- Fixed half of a padlock point on a switch cover of 1.5 mm steel. An 8 mm shackle through this bracket and the handle's hub flange keeps the switch off.
- Datum: hub axis and the cover's outer face. The flange has an outer radius of 32.5 mm and stands 28 mm high. At OFF its 9 mm hole is straight below the hub, 20 mm out from the cover.
- The handle's arms stop 36° below level, on either side. There an arm's lower edge is 17 mm from its centre line, 31 mm out from the hub, and 9.5 to 14.5 mm above the cover.
- Load: 250 N on the locked handle, 108 mm from the hub, gives 250 × 0.108 = 27 N·m, which the shackle passes on to this part.
- Quantity: 400 a year. A small share of the product's $30,000 tooling budget is available.

The bracket is a wall that follows the hub flange at a 3.5 mm gap, with a foot to weld to the cover. The curve bows the 30 mm wide wall by 3.3 mm, which makes it far stiffer against being prised outward than flat 1.5 mm sheet.

A press brake can't bend along a curve, so a laser-cut blank is formed in a small press tool and then pierced. DC01 forms easily and welds to the steel cover.

The width is limited by the handle: at each end of its swing an arm passes the wall's corner by about 0.5 mm.

The padlock hole is 9 mm, 20 mm up, in line with the flange's hole. A forced handle pushes there with 27,000 / 36.75 = 735 N, so the hole's edge sees 735 / (8 × 1.5) = 61 MPa. Just above the bend the wall sees 735 × 15.5 / 225 = 51 MPa. Both are low for this steel.

The model, in OpenSCAD:

```openscad
// Lock bracket.

$fn = 96;

COVER_T = 1.5;
RIM_TOP = 28;
LOCK_R = 36;
LOCK_HALF = 15;
LOCK_FOOT = 48.5;
LOCK_BEND = 3;
LOCK_HOLE = 9;
LOCK_RISE = 20;
FLANGE_R = 60;
eps = 0.01;

function arc(c, r, from, to, n = 24) =
    [for (i = [0 : n]) let (a = from + (to - from) * i / n) c + r * [cos(a), sin(a)]];

// Section of bent sheet: upright wall, bend and foot.
module section() {
    outer = LOCK_BEND + COVER_T;
    centre = [LOCK_R + outer, outer];
    polygon(concat(
        [[LOCK_R, RIM_TOP]],
        arc(centre, outer, 180, 270),
        [[FLANGE_R, 0], [FLANGE_R, COVER_T]],
        arc(centre, LOCK_BEND, 270, 180),
        [[LOCK_R + COVER_T, RIM_TOP]]
    ));
}

difference() {
    intersection() {
        rotate([0, 0, -135])
            rotate_extrude(angle = 90, $fn = 360)
                section();
        translate([-LOCK_HALF, -LOCK_FOOT, -eps])
            cube([2 * LOCK_HALF, LOCK_FOOT, RIM_TOP + 2 * eps]);
    }
    translate([0, 0, LOCK_RISE])
        rotate([90, 0, 0])
            cylinder(d = LOCK_HOLE, h = 60);
}
```
